An optical encoder on the back of a warm servo motor needs its glass disc shielded from dust, a seat for its lamp and a support for its boards. Measured rearward from the motor bracket's face, it stands in a 30.9 mm bore 4 mm deep, over a 1.6 mm locating hole at 210° and five M2 threads at 0, 30, 150, 180 and 270°, all at 13 mm radius. A 9 mm hub turns on the axis from 0.6 mm, and carries a 21 mm glass disc from 6.7 to 7.7 mm. The lamp, 4.7 mm across and 4.9 mm tall, shines rearward from 8.6 mm above the axis and must end 0.5 mm short of the disc, its leads coming out on the side away from the axis; a 33 mm sensor board lies at 10.4 mm. Yearly need: 100,000.

The 0.5 mm gap between lamp and glass disc depends on this piece, so it is moulded in PPS-GF40, which stays stable when warm.

It is a cup, 30.7 mm outside and 10.4 mm high, the board's level. The floor is 1.3 mm thick: 1.3 + 4.9 = 6.2 mm puts the lamp's top 0.5 mm under the disc. A 10.2 mm hole clears the hub by 0.6 mm.

The cup centres in the bracket's bore with 0.1 mm all round, and a 1.4 mm peg sets its angle. Five bosses, 4.3 mm at the foot, take the screws and support the board; they stay 0.4 mm clear of the disc.

The lamp sits in a ring 2.8 mm high, open outward for its leads.

The gate is on a flat sunk 0.6 mm into the wall, 0.7 mm from the bracket's bore, so its vestige does not push the cup off centre.

The part in CadQuery (millimetres):

```python
"""Encoder holder. Keeps dust off the disc, holds the lamp and carries the boards."""

import math
import cadquery as cq

MOULD_PLAY = 0.2
ENCODER_SCREW_R, ENCODER_SCREW_ANGLES, SENSOR_SCREW_ANGLES = 13, (30, 150, 270), (0, 180)
PEG_ANGLE, PEG_HOLE, PEG_DEEP = 210, 1.6, 1.4
HOLDER_D, HOLDER_H, HOLDER_WALL, HOLDER_BOSS_D, HOLDER_HOLE = 30.7, 10.4, 1.3, 4.3, 10.2
GATE_FLAT, GATE_WALL = 0.6, 1.2  # a flat keeps the holder's gate vestige clear of the bracket's pilot bore: depth, wall behind it
TRACK_Y = 8.6
LAMP_D = 4.7
M2_CLEAR = 2.2


def polar(r, angle):
    return r * math.cos(math.radians(angle)), r * math.sin(math.radians(angle))


def slope(length, angle):
    return length * math.tan(math.radians(angle))


ENCODER_SCREWS = [polar(ENCODER_SCREW_R, a) for a in ENCODER_SCREW_ANGLES]
SENSOR_SCREWS = [polar(ENCODER_SCREW_R, a) for a in SENSOR_SCREW_ANGLES]


def behind(y_bottom, y_top):
    """All the room behind a leaning plane, from its y at the holder's bottom and top."""
    return (
        cq.Workplane("YZ")
        .polyline([(-HOLDER_D, 0), (y_bottom, 0), (y_top, HOLDER_H), (-HOLDER_D, HOLDER_H)])
        .close()
        .extrude(HOLDER_D, both=True)
    )


inside, floor = HOLDER_D - 2 * HOLDER_WALL - 2 * slope(HOLDER_H, 1.2), HOLDER_WALL
# Between the two upper bosses the wall runs straight, and the gate is sunk on this flat
flat, lean = HOLDER_D / 2 - GATE_FLAT, slope(HOLDER_H, 0.6)
outer = cq.Workplane(obj=cq.Solid.makeCone(HOLDER_D / 2, HOLDER_D / 2 - lean, HOLDER_H))
cavity = cq.Workplane(
    obj=cq.Solid.makeCone(inside / 2, inside / 2 + slope(HOLDER_H - floor, 0.6), HOLDER_H - floor, cq.Vector(0, 0, floor))
)
holder = (
    outer.intersect(behind(flat, flat - lean))
    .cut(cavity.intersect(behind(flat - GATE_WALL - 2 * lean, flat - GATE_WALL - lean)))
    .cut(cq.Workplane("XY").circle(HOLDER_HOLE / 2).extrude(HOLDER_H))
)

boss = cq.Solid.makeCone(HOLDER_BOSS_D / 2, HOLDER_BOSS_D / 2 - slope(HOLDER_H, 0.6), HOLDER_H)
bore = cq.Solid.makeCone(M2_CLEAR / 2 + slope(HOLDER_H, 0.6), M2_CLEAR / 2, HOLDER_H)
screws = cq.Workplane("XY").pushPoints(ENCODER_SCREWS + SENSOR_SCREWS)
holder = holder.union(screws.eachpoint(lambda loc: boss.moved(loc)))
holder = holder.cut(screws.eachpoint(lambda loc: bore.moved(loc)))

# The lamp's seat is open outward for its leads
seat = (
    cq.Workplane("XY", origin=(0, TRACK_Y, floor))
    .circle(LAMP_D / 2 + 0.95)
    .circle((LAMP_D + MOULD_PLAY) / 2)
    .extrude(2.8)
    .cut(cq.Workplane("XY", origin=(0, TRACK_Y + LAMP_D / 2, floor)).rect(3.4, LAMP_D).extrude(2.8))
)
peg = (
    cq.Workplane("XY")
    .pushPoints([polar(ENCODER_SCREW_R, PEG_ANGLE)])
    .circle((PEG_HOLE - MOULD_PLAY) / 2)
    .extrude(-(PEG_DEEP - MOULD_PLAY))
)

result = holder.union(seat).union(peg)
```
